We need the carriage plate for the head that moves a microscope objective 200 mm along a granite beam. Everything on that head, about 15 N in all, hangs on it, and a 15 N linear motor drives it.

Measure from the centre of the lower near rail carriage: y along the beam, z up.

- Rail carriages, mounting faces in one plane: (0, 0), (48, 0), (48, 100); M3 threads 7.5 mm above and below each centre.
- Motor coil, same plane: M3 threads at y 10 and 50, z 30.5.
- Read head, on a 13.5 mm spacer behind that plane: M3 at y -0.5 and 24.5, z 22.
- Objective bracket, on the front: M4 screws at y -2.5 and 22.5, z 71 and 94.
- Cable arm, 40 wide and 10 thick, centred on y 49, underside at z 115: M4 screws at y 41 and 57, 4 mm dowels at y 34 and 64, all 6 mm in front of the carriages' plane. At either end of travel the arm runs against a buffer, 50.5 mm behind that plane; a runaway of 3.1 J is stopped in 5.1 mm, which peaks at 1.2 kN or more.
- Four cable mounts, M3: y 36.5 and 61.5, z 66 and 100. Their cables carry up to 150 V, and the plate is earthed through the cable arm.

The wafer passes at z -14. Clean room, 20 ±1 °C; 20 a year.

Three rail carriages set one plane, so a single flat plate can bolt to all of them without being bent by a fourth. I mill it from 6061-T6, 88 x 137 mm, and anodise it, with the arm's seat and the face under the objective bracket masked: anodising insulates, and the earth passes through both. At 20 a year a milled plate needs no tooling of its own.

The thickness, 12 mm, comes from the cable arm. Its M4 screws and 4 mm dowels enter the plate's edge from above, and 12 mm leaves 4 mm of metal on each side of them. In a runaway the buffer's 1.2 kN acts 56.5 mm behind the dowels, which are 30 mm apart, so each takes 1.2 x 56.5 / 30 = 2.26 kN across the plate and 0.6 kN along it, 2.34 kN together. On the 7 mm of a dowel that sits in the plate this is 84 MPa, and 6061-T6 yields at about 276. The same thickness makes the objective bracket's M4 threads 12 mm deep, and keeps 7.5 mm under the M3 heads, which are sunk 4.5 mm from the front.

The arm sits in a step 10 mm deep, so its top is level with the plate's. The step starts 6 mm beside the arm, because the cutter leaves a 5 mm radius in the corner and the arm must not ride on it.

The lower edge is at z -12, which leaves 2 mm over the wafer.

CAD program (OpenSCAD, mm):

```openscad
// Y plate. Its origin is the lower near corner of the front, at y -19, z -12
// from the brief's datum; x runs back to the rail carriages.

$fn = 96;
eps = 0.01;

BOTH = [-1, 1];

// M3: clearance hole, counterbore for the head
M3_HOLE = 3.4;
M3_HEAD = 6.2;
HEAD_DEPTH = 4.5;

// Positions across the plate are [y, z] in the machine, where the brief's
// datum is [44, 180]
BEAM_Z = 168;
RAIL_Z = [180, 280];
RUNNERS = [[44, RAIL_Z[0]], [92, RAIL_Z[0]], [92, RAIL_Z[1]]];
RUNNER_HOLES = [for (s = BOTH) [0, s * 7.5]];
Y_TRACK_Z = 216;
Y_COIL = [74, Y_TRACK_Z];
COIL_HOLES = [for (s = BOTH) [s * 20, -5.5]];
Y_HEAD = [56, 202];  // under the track, close to the objective
HEAD_BACK = [for (s = BOTH) [s * 12.5, 0]];

PLATE_T = 12;
PLATE_W = 88;
PLATE_H = 137;
PLATE_Y = 25;
PLATE = [PLATE_Y, BEAM_Z];

ARM_W = 40;
ARM_T = 10;
ARM_Y = 93;
ARM_HOLES = [for (s = BOTH) ARM_Y + s * 8];
ARM_PINS = [for (s = BOTH) ARM_Y + s * 15];
TIE_Y = 12.5;
PLATE_TIES = [for (z = [246, 280], s = BOTH) [ARM_Y + s * TIE_Y, z]];

LENS_Y = 54;
LENS_Z = 236;
LENS = [LENS_Y, LENS_Z];
BRACKET_HOLES = [for (s = BOTH, z = [15, 38]) [s * 12.5, z]];

PLATE_SEATS = concat(
    [for (runner = RUNNERS, p = RUNNER_HOLES) runner + p],
    [for (p = COIL_HOLES) Y_COIL + p]
);

// Holes into the face at x = 0, at [y, z] in the machine
module holes(mouths, d, depth) {
    for (p = mouths)
        translate([-eps, p[0] - PLATE[0], p[1] - PLATE[1]])
            rotate([0, 90, 0])
                cylinder(d = d, h = depth + eps);
}

// Clearance holes through the plate, counterbored for the head
module screw_holes(mouths) {
    holes(mouths, M3_HOLE, PLATE_T + eps);
    holes(mouths, M3_HEAD, HEAD_DEPTH);
}

// Holes down into the seat of the arm, at y in the machine
module seat_holes(ys, d, depth) {
    for (y = ys)
        translate([PLATE_T / 2, y - PLATE_Y, PLATE_H - ARM_T - depth])
            cylinder(d = d, h = depth + eps);
}

module profile(c = 3, r = 5) {
    difference() {
        polygon([
            [c, 0], [PLATE_W, 0], [PLATE_W, PLATE_H],
            [c, PLATE_H], [0, PLATE_H - c], [0, c]
        ]);
        // seat of the arm
        translate([PLATE_W, PLATE_H])
            offset(r = r)
                square([2 * (ARM_W + 6 - r), 2 * (ARM_T - r)], center = true);
    }
}

difference() {
    rotate([90, 0, 90])
        linear_extrude(PLATE_T)
            profile();
    screw_holes(PLATE_SEATS);
    screw_holes([for (p = HEAD_BACK) Y_HEAD + p]);
    holes([for (p = BRACKET_HOLES) LENS + p], 4, PLATE_T + eps);
    holes(PLATE_TIES, 3, 9);
    holes([PLATE + [27, 28]], 6.6, PLATE_T + eps);  // spare hole
    seat_holes(ARM_HOLES, 4, 9.5);
    seat_holes(ARM_PINS, 4, 8.5);
}
```
